In the base of a welding robot, a sleeved cable loop rolls round a ring-shaped room as the waist turns, and this part gives it a smooth outer wall to glide on; 1,500 are needed a year. The cast wall is 273.4 mm across for the first 130 mm above the room's floor and about 276 mm from there to its top at 158 mm, and seen from above its features count from a 22 mm grease duct that crosses the room 81 mm up: an M5 thread lies 30° anticlockwise, 122 mm up, and the cable entry from 20° to 76° clockwise must stay open to 127 mm up, with the loop lying beyond it. The part goes in from above, past the duct, and lives with dust and traces of grease.

The loop needs a slippery, unbroken surface that a rough casting can't give. I use 1.5 mm polypropylene, cut flat by laser and rolled hot to 273 mm outside, which leaves 0.2 mm of play all round in the wall's narrower part. The strip is 158 mm high, the full height of the wall, and about 851 mm long.

Its two ends meet over the grease duct, which the loop's bend never reaches, with a gap of 1°. The loop's upper run, which the turning head carries, does slide past this joint when the waist is far round one way, so the inner edges of both ends must be rounded after cutting. Below the joint a notch 10° wide runs from the foot to 94 mm up. It lets the strip drop over the duct with about 0.8 mm to spare each side, and keeps it from creeping round. A second notch, 56° wide and 127 mm high, leaves the cable entry open; beyond it the strip is whole, so the loop has a wall to lie on. One 5.5 mm hole takes the M5 screw that holds the strip down.

The part in build123d (millimetres):

```python
"""Drum liner. Z points up from 14 mm below the room's floor; the grease duct lies at 180 degrees, toward -X."""

import math
from collections import namedtuple
from build123d import *

CLEAR = {3: 3.4, 4: 4.5, 5: 5.5, 6: 6.6, 8: 9, 10: 11, 12: 13.5, 16: 16.5}
DRUM_TOP = 172
BASE_FLOOR = 14
OUTLET_TURN = 60
LINER = 1.5
Liner = namedtuple("Liner", "d foot top notches span holes")
LINER_TURN = OUTLET_TURN - 180
DRUM_LINER_SCREW = 136
DRUM_LINER = Liner(273, BASE_FLOOR, DRUM_TOP, ((104, 160, 141), (175, 180, 108), (-180, -175, 108)), 359, ((-270 - LINER_TURN, DRUM_LINER_SCREW),))
CUT = Mode.SUBTRACT


def polar(radius, angle, at=(0, 0)):
    return at[0] + radius * math.cos(math.radians(angle)), at[1] + radius * math.sin(math.radians(angle))


def oblong(u0, u1, v0, v1, radius=0):
    return [(u0, v0, radius), (u1, v0, radius), (u1, v1, radius), (u0, v1, radius)]


def place(way, level=0, at=(0, 0)):
    """The plane at that level whose normal points the given way, such as "-Y"."""
    k = "XYZ".index(way[-1])
    normal = [(-1 if way[0] == "-" else 1) * (i == k) for i in range(3)]
    return Plane((*at[:k], level, *at[k:]), x_dir=(1, 0, 0) if k else (0, 1, 0), z_dir=normal)


def across(axis, level):
    return place("-Y" if axis[-1] == "Y" else axis[-1], level)


def outline(points, plane=Plane.XY):
    """A closed sketch through (u, v) or (u, v, corner radius)."""
    with BuildSketch(plane, mode=Mode.PRIVATE) as sketch:
        with BuildLine():
            Polyline([p[:2] for p in points], close=True)
        make_face()
        for u, v, radius in (p for p in points if len(p) > 2 and p[2]):
            fillet(sketch.vertices().sort_by_distance((u, v, 0))[0], radius)
    return sketch.sketch


def prism(axis, points, a, b, mode=Mode.ADD):
    return extrude(outline(points, across(axis, min(a, b))), abs(b - a), dir=place(axis[-1]).z_dir, mode=mode)


def turned(axis, profile, at=((0, 0),), mode=Mode.ADD):
    """A closed profile of (diameter, level) or (diameter, level, corner radius), revolved at each place."""
    plane = place(axis[-1])
    half = Plane(plane.origin, x_dir=plane.x_dir, z_dir=-plane.y_dir)
    solid = revolve(outline([(p[0] / 2, *p[1:]) for p in profile], half), Axis(plane.origin, plane.z_dir), mode=Mode.PRIVATE)
    with Locations(*[place(axis, 0, p).origin for p in at]):
        add(solid, mode=mode)


def rod(axis, d, a, b, at=((0, 0),), mode=Mode.ADD):
    with Locations(*[place(axis, (a + b) / 2, p) for p in at]):
        Cylinder(d / 2, abs(b - a), mode=mode)


size = DRUM_LINER

with BuildPart() as band:
    turned("Z", oblong(size.d - 2 * LINER, size.d, size.foot, size.top))
    for start, end, height in (*size.notches, (size.span / 2, -size.span / 2, size.top)):
        prism("Z", [(0, 0), polar(size.d, start), polar(size.d, end)], size.foot, height, CUT)
    for angle, z in size.holes:
        with Locations(Rot(0, 0, angle)):
            rod("X", CLEAR[5], 0, size.d, [(0, z)], CUT)

result = band.part
```
